On the machine's deck an air valve, two regulators and their hoses need a cover. This part forms its top and right side. Datum: x right from the cover's left face, y back from its front, z up from the deck.

A separate left wall stands at x = 0 with its top edge at z 267; this part meets it edge to edge. End plates close the cover at y 0 and 335. The deck has M4 threads at x 157, y 27.5 and 307.5, and ends at x 185. Hoses inside rise to z 220.

In the right side, regulators and gauges sit on a removable panel, 158 x 118, centred at y 230, z 73, held by M4 screws at ±70 and ±43 from there. With their clamps they need y 171 to 289, z 30 to 122 to pass. The screen's two cables leave through a 20 mm grommet hole for 1.5 mm sheet at y 70, z 35. Resin may splash it. Forty a year.

The grommet suits 1.5 mm sheet, and that is stiff enough for a cover 335 long, so I use DC01 steel, laser-cut and folded, with black powder coat after welding.

One strip makes foot, right side, two sloping faces, top and a 20 mm lip that turns down to the left wall. The seam then lies on a flat face, where it can be ground flush, and not on a bend. The top is at 287, about 65 over the hoses. The right side stands at x = 145, so the 20 mm foot ends at 165, inside the deck's edge, with its holes on the deck threads.

The hatch is 120 x 102 with 4 mm corners: the regulators pass, and the panel laps it by 19 mm at the sides and 8 mm at top and bottom. Four 5.4 mm holes take M4 clinch nuts, because nobody can hold a loose nut inside a closed cover.

The model, in FreeCAD:

```python
"""Housing shell."""

import math
import FreeCAD as App
import Part
from FreeCAD import Vector

X, Y, Z = Vector(1, 0, 0), Vector(0, 1, 0), Vector(0, 0, 1)


def pair(half, middle=0):
    return (middle - half, middle + half)


CLEAR = {3: 3.4, 4: 4.5, 5: 5.5, 6: 6.6, 8: 9}
GROMMET = dict(hole=20, bore=15, flange=25, lip=2, sheet=1.5, barb=22, nose=3)
FOOT_FLANGE = 20
FOOT_HOLE = 12
COVER_LIP = 20
HOUSING_D = 335
HOUSING_T = 1.5
HOUSING_EDGE = [(0, 0), (0, 287), (65, 287), (101, 268), (145, 147), (145, 0)]
HOUSING_FEET = [Vector(HOUSING_EDGE[-1][0] + FOOT_HOLE, y, 0) for y in pair(140, HOUSING_D / 2)]
MONITOR_LEAD = (70, 35)
AIR_HATCH = (120, 102)
AIR_PANEL_AT = (230, 73)
AIR_PANEL_SCREWS = [(y, z) for y in pair(70, AIR_PANEL_AT[0]) for z in pair(43, AIR_PANEL_AT[1])]
CLINCH_HOLE = 5.4


def rod(point, way, d, length):
    return Part.makeCylinder(d / 2, length, point, way)


def outline(corners):
    """A closed face through corners (point, radius)."""
    points = [p for p, radius in corners]
    starts, ends, arcs = [], [], []
    for i, (p, radius) in enumerate(corners):
        if not radius:
            starts.append(p)
            ends.append(p)
            arcs.append(None)
            continue
        back = (points[i - 1] - p).normalize()
        ahead = (points[(i + 1) % len(points)] - p).normalize()
        half = back.getAngle(ahead) / 2
        reach = radius / math.tan(half)
        middle = p + (back + ahead).normalize() * (radius / math.sin(half) - radius)
        starts.append(p + back * reach)
        ends.append(p + ahead * reach)
        arcs.append(Part.Arc(starts[-1], middle, ends[-1]).toShape())
    edges = []
    for i, arc in enumerate(arcs):
        if arc:
            edges.append(arc)
        edges.append(Part.LineSegment(ends[i], starts[(i + 1) % len(starts)]).toShape())
    return Part.Face(Part.Wire(edges))


def beside(points, t):
    """The line that runs t to the left of a polyline in XZ, and the turn at each corner."""
    ways = [(b - a).normalize() for a, b in zip(points, points[1:])]
    line, turns = [], []
    for p, a, b in zip(points, ways[:1] + ways, ways + ways[-1:]):
        line.append(p + (a + b).cross(Y) * (t / (1 + a.dot(b))))
        turns.append(b.cross(a).y)
    return line, turns


def folded(points, t):
    """The section of a sheet that lies to the left of a polyline; inside radius one thickness."""
    other, turns = beside(points, t)

    def bend(line, sign):
        return [(p, 0 if abs(turn) < 1e-6 else 2 * t if turn * sign > 0 else t) for p, turn in zip(line, turns)]

    return outline(bend(points, 1) + bend(other, -1)[::-1])


wide, t = HOUSING_EDGE[-1][0], HOUSING_T
line = [(wide + FOOT_FLANGE, t), (wide, t), *HOUSING_EDGE[-2:0:-1], (0, HOUSING_EDGE[1][1] - COVER_LIP)]
piece = folded([Vector(x, 0, z) for x, z in line], t).extrude(Y * HOUSING_D)

(y0, y1), (z0, z1) = [pair(size / 2, middle) for size, middle in zip(AIR_HATCH, AIR_PANEL_AT)]
hatch = outline([(Vector(wide, y, z), 4) for y, z in ((y0, z0), (y1, z0), (y1, z1), (y0, z1))])

cuts = [rod(p, Z, CLEAR[4], t) for p in HOUSING_FEET]
cuts.append(hatch.extrude(X * -t))
cuts += [rod(Vector(wide, y, z), X * -1, CLINCH_HOLE, t) for y, z in AIR_PANEL_SCREWS]
cuts.append(rod(Vector(wide, *MONITOR_LEAD), X * -1, GROMMET["hole"], t))

result = piece.cut(cuts).removeSplitter()
Part.show(result)
```
